- The whole cabinet of a glue dispenser hangs by this part from a stretcher between the machine's legs.
- Datum: mid-length of the cabinet, on the stretcher's centreline; y toward the doors, in mm.
- Stretcher: lies on top along x, 60 wide, with slots for M6 nuts at y ±15; clamp plates below, 30 along x.
- Walls: inside faces at x ±273.5 and y −143.5. The door plane is at y 125, open for 486 between the side lips.
- A partition at x 53.5 to 55 parts the switchgear (−x) from the glue tank.
- Door gasket: 10 wide, from 16 to 26 below the top face.
- Entries: six M12 and two M16 cable glands for the switchgear, two M12 for the tank's hoses. Nuts are 18 and 24 across flats.
- One earth screw runs from the switchgear's side to the stretcher.
- Load: 30 kg, doors open or shut.
- 12 a year.

Hanging 30 kg from a thin sheet works only if the screws stand close to the walls that bring the load. So the six 6.6 holes lie in pairs at x −256, 73 and 256, at most 18 from a wall or the partition.

The clamp plates leave 3 mm of roof or less to bend. Even if 30 mm of one plate's edge took half of the 300 N, 150 × 3 = 450 N mm on 30 × 2² / 6 = 20 mm³ is 23 MPa, a sixth of what DC01 stands before it yields.

The door edge is folded down 30, which gives the gasket its full width and stiffens the open side. The lip is 485.4 long, so it fits between the side lips with 0.3 at each end for welding.

All ten gland holes lie at y 55 to 100, between stretcher and doors, where a spanner reaches them. They are 26 or more apart, so the nuts clear each other. The earth screw has its own hole at x 38.

The roof is laser cut, folded once, welded in and powder coated.

The part in build123d (millimetres):

```python
"""Cabinet roof."""

from build123d import *

GRID = 30
CABINET_L = 550
CABINET_T = 1.5
CABINET_FRONT, CABINET_DEEP = -145, 270
CABINET_BACK = CABINET_FRONT + CABINET_DEEP
SIDE_LIP, ROOF_LIP, ROOF_T, WELD_GAP = 32, 30, 2, 0.3
HANGER_X = (-256, 73, 256)
LEAD_GLAND_AT = {"Emitter lead": (-62, 70), "Receiver lead": (-36, 70), "Solenoid lead": (-10, 70), "Dump lead": (-52, 100)}
CABLE_GLAND_AT = {"Stop lead": (-80, 100), "Panel cable": (-195, 55)}
HOSE_GLAND_AT = {"Glue hose": (85, 70), "Tank air tube": (125, 70)}
LARGE_GLAND_AT = {"Motor cable": (22, 70), "Station cable": (-105, 62)}
SMALL_GLAND, LARGE_GLAND, GLAND_PLAY = 12, 16, 0.5  # M12 and M16
FRAME_EARTH_X = 38
CLEAR = {3: 3.4, 4: 4.5, 5: 5.5, 6: 6.6, 8: 9}
X, Y, Z = Vector(1, 0, 0), Vector(0, 1, 0), Vector(0, 0, 1)
BASE = (Align.CENTER, Align.CENTER, Align.MIN)


def rod(d, start, way, length, mode=Mode.ADD):
    with Locations(Plane(start, z_dir=way)):
        Cylinder(d / 2, length, align=BASE, mode=mode)


def bore(d, start, way, depth):
    rod(d, start, way, depth, Mode.SUBTRACT)


def about(size):
    return -size / 2, size / 2


def angle_section(a, b, t):
    """Sheet folded to an L with an inside radius of t: its heel at the origin, its legs along x and y."""
    with BuildSketch() as section:
        with Locations((a, b)):
            RectangleRounded(2 * a, 2 * b, 2 * t)
            RectangleRounded(2 * (a - t), 2 * (b - t), t, mode=Mode.SUBTRACT)
        Rectangle(a, b, align=Align.MIN, mode=Mode.INTERSECT)
    return section.sketch


WIDE = (about(GRID), 2 * GRID)


def end_panel(way):
    """Roof or floor: its outer face is z = 0, and it reaches inward along way * z."""
    lip, deep = CABINET_L - 2 * (SIDE_LIP + WELD_GAP), CABINET_DEEP - 2 * CABINET_T
    with BuildSketch() as outline:
        with Locations((0, CABINET_FRONT + CABINET_DEEP / 2)):
            RectangleRounded(CABINET_L - 2 * CABINET_T, deep, CABINET_T)
        with Locations((0, CABINET_BACK)):
            Rectangle(lip + 2 * ROOF_T, 6 * ROOF_T, mode=Mode.SUBTRACT)
    extrude(outline.sketch, way * ROOF_T)
    extrude(Plane((0, CABINET_BACK, 0), -Y, X * -way) * angle_section(ROOF_LIP, ROOF_LIP, ROOF_T), lip / 2, both=True)


glands = [(SMALL_GLAND, *place) for place in (LEAD_GLAND_AT | CABLE_GLAND_AT | HOSE_GLAND_AT).values()] + [(LARGE_GLAND, *place) for place in LARGE_GLAND_AT.values()]
holes = [(d + GLAND_PLAY, x, y) for d, x, y in glands] + [(CLEAR[6], x, y) for x in HANGER_X for y in WIDE[0]] + [(CLEAR[6], FRAME_EARTH_X, WIDE[0][0])]
with BuildPart() as roof:
    end_panel(-1)
    for d, x, y in holes:
        bore(d, (x, y, 0), -Z, ROOF_T)

result = roof.part
```
